- Dust bin of a robot vacuum cleaner: 0.35 litres, 0.1 kg of dirt, lifted out upward by fingers at both ends (recesses 28 wide, to x ±73).
- Datum: floor z=0, body axis x=y=0, rear +y; mm.
- Well: 123.8x83.8 at its foot, centre y 1; feet at z 14.1; lid overhead at z 56.
- Air enters from below through a slot 70x5.5, centre (0,−23.75), with foam round it, and must rise at over 6 m/s at 2.7 litres a second. A film flap 71x18 will close the inlet's top, glued in front of it.
- Air leaves rearward: port 52x14, centre z 34; foam faces a wall that leans back 1° from y 42 at z 14.1.
- Filter before the port: wedge 66x32, 6 to 7 thick, plus 1.45 of squeezed foam.
- Cover: plugs in with foam, from z 54.
- Two ribs in the well, x ±20, y −42 to −32, up to z 31, must bar a reversed bin.
- Two stops on the well's front wall, x ±45, keep the bin against the rear foam: their faces lean forward 1° from y −40 at z 14.1, as the bin's front does.
- 100,000 yearly.

A thin tub with an inner duct suits injection-moulded ABS. Walls are 1.5 mm with 1° of draft, which also presses the rear wall against its foam as the bin goes down.

Air rises in a chimney to z 33.5, so dirt falls beside it and doesn't run back. Its passage is 70.4 x 5.9 mm at the foot, where 2.7 litres a second move at 6.5 m/s. A shelf in front of the chimney gives the flap its glue face.

The hollow under that shelf takes the two ribs. Turned round, the bin's floor lands on them and stands 17 mm proud, which can't be overlooked.

Two rails hold the filter's wedge against the rear wall. The rim is bevelled to lead in the cover's foam, and a 22 mm wide tab at each end projects 3 mm for the fingers.

The tub encloses about 0.36 litres below its cover. Chimney and filter leave about 0.31 for dirt, a shortfall of 0.04 against the nominal 0.35. No cure lies within the brief: walls of 1.2 mm would add 0.007 litres and the well's last 1.8 mm of length 0.005, together 0.012, and cover and lid bar the way up. The lead engineer has to choose before the mould is cut. Either rim, cover and lid, with the lid's hinge and latch, rise by 4.5 mm, which adds 120 x 80 x 4.5 mm or 0.043 litres and makes the robot 4.5 mm taller, or the buyer is asked to accept 0.31. Until then the rim stays at z 54, as the brief has it, and the need of 0.35 is missed.

CAD program (CadQuery, mm):

```python
"""Bin. It encloses 0.36 litres, of which chimney and filter leave 0.31 for dirt. Air rises through the chimney and leaves by the port behind the filter."""

import math
import cadquery as cq

DRAFT = 0.6
COVE = 0.8
SLOT_Y = -27
SLOT_L = 70
SLOT_W = 12
THROAT_W = 5.5
THROAT_Y = SLOT_Y + (SLOT_W - THROAT_W) / 2
BIN_Y, BIN_L, BIN_W, BIN_Z, BIN_TOP, BIN_WALL, BIN_DRAFT = 1, 122, 82, 14.1, 54, 1.5, 1
BIN_REAR = BIN_Y + BIN_W / 2
CHIMNEY_Z = 33.5
GRIP_W = 28
PORT_Z, PORT_L, PORT_H = 34, 52, 14
FILTER_L = 66
FILTER_H = 32
FILTER_T = 6
FILTER_GAP = 1.45


def lean(height, draft=DRAFT):
    """What a drafted face moves over a height."""
    return abs(height) * math.tan(math.radians(draft))


def rect(length, width, r):
    return cq.Sketch().rect(length, width).vertices().fillet(r)


def pad(sketch, y, z0, z1, draft=DRAFT):
    """The sketch, with its origin at y, extruded from z0 to z1 and narrowing by the draft."""
    prism = cq.Workplane("XY", origin=(0, y, 0)).placeSketch(sketch).extrude(abs(z1 - z0), taper=draft)
    return (prism if z1 > z0 else prism.mirror("XY")).translate((0, 0, z0))


BIN_FLARE = lean(BIN_TOP - BIN_Z, BIN_DRAFT)


def bin_size(inset=0):
    """Length, width and corner of the bin's rim."""
    grow = BIN_FLARE - inset
    return BIN_L + 2 * grow, BIN_W + 2 * grow, 8 + grow


def bin_rim(inset=0):
    return rect(*bin_size(inset))


floor, front, back = BIN_Z + BIN_WALL, BIN_Y - BIN_W / 2 + 0.3, BIN_REAR - BIN_WALL

tub = pad(bin_rim(), BIN_Y, BIN_TOP, BIN_Z, BIN_DRAFT).faces("<Z").edges().fillet(COVE + BIN_WALL)
tub = tub.union(pad(rect(bin_size()[0] + 6, GRIP_W - 6, 2), BIN_Y, BIN_TOP, BIN_TOP - 2, 2))  # finger tabs
tub = tub.cut(pad(bin_rim(BIN_WALL), BIN_Y, BIN_TOP, floor, BIN_DRAFT))
tub = tub.cut(pad(bin_rim(0.6), BIN_Y, BIN_TOP, BIN_TOP - 1.7, 30))  # leads the cover's gasket in

# chimney, rooted in the front wall
chimney_back = THROAT_Y + (THROAT_W + 3.4) / 2
chimney = cq.Sketch().rect(SLOT_L + 3.4, chimney_back - front).vertices(">Y").fillet(3.7)
tub = tub.union(pad(chimney, (front + chimney_back) / 2, floor, CHIMNEY_Z))

# rails of the filter
x, y = FILTER_L / 2 + 0.15, back - FILTER_GAP - FILTER_T
rail_points = [
    (x, back + 1.2),
    (x, y),
    (x - 4, y),
    (x - 4, y - 1.7),
    (x + 1.7, y - 1.7),
    (x + 1.7, back + 1.2),
    (x, back + 1.2),
]
rail = pad(cq.Sketch().polygon(rail_points), 0, floor, floor + FILTER_H - 4)
tub = tub.union(rail).union(rail.mirror("YZ"))

# inside corners: around the floor, and where chimney and rails meet the walls
reach = SLOT_L / 2 + 3
at_floor = cq.selectors.BoxSelector((-100, -100, floor - 0.01), (100, 100, floor + 0.01))
at_front = cq.selectors.BoxSelector((-reach, -40, 20), (reach, -38, 40))
at_rear = cq.selectors.BoxSelector((-reach, 40, 20), (reach, 42, 40))
tub = tub.edges(at_floor + at_front + at_rear).fillet(COVE)

# the filter's frame stands square on the floor
tub = tub.cut(pad(cq.Sketch().rect(2 * x, FILTER_T + 0.2), y + (FILTER_T + 0.2) / 2, floor, floor + 1))

# recess under the flap's shelf
recess = pad(rect(SLOT_L + 0.4, 20, 1.5), THROAT_Y - THROAT_W / 2 - 1.7 - 10, BIN_Z, CHIMNEY_Z - BIN_WALL)
tub = tub.cut(recess.faces(">Z").edges().fillet(COVE))
tub = tub.cut(pad(rect(SLOT_L + 0.4, THROAT_W + 0.4, 2.2), THROAT_Y, BIN_Z, CHIMNEY_Z))

port = (
    cq.Workplane("XZ", origin=(0, back - 0.5, PORT_Z))
    .rect(PORT_L, PORT_H)
    .extrude(-(BIN_REAR + 2 - (back - 0.5)))
    .edges("|Y")
    .fillet(2)
)
result = tub.cut(port)
```
